A small steel lid, 40 × 48 mm, closes the well through which a servo motor's brake is plugged in, and the joint must keep out washing water to IP67. Seen from the well's centre, the lid's four M3 screws stand on a 30 mm square, and the well's mouth is a cross, 33 mm long and 23 mm wide in each arm, in a flat machined-free cast pad larger than the lid. The joint closes to 0.8 mm, the motor runs warm and sees some oil, and 4,000 joints are made a year.

Flat faces and four screws suit a flat gasket. It is cut on a steel-rule die from 1 mm NBR, which stands oil, and closing to 0.8 squeezes it by a fifth.

Its outline is the lid's own, 40 × 48, so nothing hangs out to be torn. The screw holes are 3.4. The opening is a plain 30 mm circle, which the die cuts with one round blade. It leaves 4.5 of rubber between opening and screw holes, so the piece stays in shape while it is laid on.

The pad supports the gasket only outside the cross. The band to the outer edge is 3.5 at its narrowest, at the ends of the arm that runs along the 40 side. Beside the screw holes only about 1.8 is left, which is the joint's weak spot.

CAD program (CadQuery, mm):

```python
"""Lid gasket."""

import cadquery as cq

CLEARANCE = {3: 3.4, 4: 4.5, 5: 5.5, 8: 9.0}
GASKET_T = 1
LID_SIZE = (40, 48)
LID_HOLES = 30

corner = 3

plate = (
    cq.Workplane("XY")
    .rect(*LID_SIZE)
    .extrude(GASKET_T)
    .edges("|Z")
    .fillet(corner)
    .faces(">Z")
    .workplane(origin=(0, 0, GASKET_T))
    .hole(LID_HOLES)
    .rarray(LID_HOLES, LID_HOLES, 2, 2)
    .hole(CLEARANCE[3])
)

result = plate
```
